- End link of a robot's thumb, which presses on a bottle or a wine glass.
- Datum: its knuckle axis, at the middle of the thumb's 10 mm width.
- The link behind it keeps one half of that width at the knuckle, from 0.15 mm off the middle. A pin is pressed into it: 3.95 mm journal, then a 5.5 mm head, with its underside 3.65 mm past the middle on this link's side.
- Two crossed 0.8 mm cords come from a fixed drum, 12 mm across and 42 mm back. They run 5.7 and 6.7 mm from the middle, on this link's side, and end in swaged balls. Both knuckles must bend alike.
- A soft pad, 9 x 14 mm, is glued to the gripping side.
- Up to 21 N on the pad and 62 N in a cord.
- Wet with wine at times; 40 a year.

For equal bending, the cords need a drum of the same 12 mm here as at their other end. I mill it in one piece with the link, from 6061 flat bar, so nothing can slip between them. It stands outside the thumb's width, and a rim 14 mm across keeps the cords on. Two 1.8 mm holes take their balls.

At the knuckle the link keeps only its own half of the width. A 4 mm hole runs on the pin's journal, and the head sinks into a 6 mm counterbore inside the drum. That leaves 1.4 mm of metal between counterbore and ball holes.

The link reaches 28 mm from its knuckle axis and is 10 mm deep, widening to 15 mm round the knuckle. The gripping side stays flat, so the pad lies fully on it. The back slopes away over the last 14 mm to a slim end that can get behind a glass.

CAD program (CadQuery, mm):

```python
"""Thumb tip."""

import math
import cadquery as cq

SLIP = 0.05
TIP, FINGER_W, FINGER_H, KNUCKLE_R, LAP_END, LAP_GAP = 28, 10, 10, 7.5, 12, 0.3
DRUM_R = 6
DRUM_W = 2.2
DRUM_RIM_R = 7
DRUM_RIM_T = 0.8
ANCHOR_D, ANCHOR_R, ANCHORS_AHEAD = 1.8, 5.3, (-65, -25)  # keyholes for the cords' swaged balls; angles from the straight finger toward the palm
KNUCKLE_PIN = (3, 4.5, 4, 3.8, 5.5, 1.2)  # shouldered and pressed home: diameter and length of the pressed end, of the journal, and of the head
FAR = 500


def polar(r, angle):
    return r * math.cos(math.radians(angle)), r * math.sin(math.radians(angle))


def drill(spots, d, z):
    """Plain holes, downward from height z."""
    return cq.Workplane("XY", origin=(0, 0, z)).pushPoints(spots).circle(d / 2).extrude(-FAR)


w, h = FINGER_W / 2, FINGER_H / 2

phalanx = (
    cq.Workplane("XY")
    .circle(KNUCKLE_R)
    .extrude(w, both=True)
    .union(
        cq.Workplane("XY")
        .polyline([(0, -h), (TIP - 14, -h), (TIP, 0), (TIP, h), (0, h)])
        .close()
        .extrude(w, both=True)
    )
)
phalanx = phalanx.edges("|Z and >X").fillet(2)
phalanx = phalanx.edges("|Z").filter(lambda e: abs(e.Center().x) < KNUCKLE_R).fillet(5)

# the knuckle keeps its half of the width
phalanx = phalanx.cut(
    cq.Workplane("XY", origin=(LAP_END - FAR / 2, 0, -LAP_GAP / 2)).box(FAR, FAR, FAR, centered=(True, True, False))
)

# the cords' drum
drum = (
    cq.Workplane("XZ")
    .polyline([
        (0, -w),
        (DRUM_R, -w),
        (DRUM_R, -w - DRUM_W),
        (DRUM_RIM_R, -w - DRUM_W),
        (DRUM_RIM_R, -w - DRUM_W - DRUM_RIM_T),
        (0, -w - DRUM_W - DRUM_RIM_T),
    ])
    .close()
    .revolve(360, (0, 0), (0, 1))
)
phalanx = phalanx.union(drum)
phalanx = phalanx.cut(drill([polar(ANCHOR_R, angle) for angle in ANCHORS_AHEAD], ANCHOR_D, FINGER_W))

# A pin's journal turns in this hole, with its head sunk.
_, _, d, long, head, _ = KNUCKLE_PIN
phalanx = phalanx.cut(drill([(0, 0)], d, FINGER_W))
phalanx = phalanx.cut(drill([(0, 0)], head + 0.5, LAP_GAP / 2 - long + SLIP))

result = phalanx
```
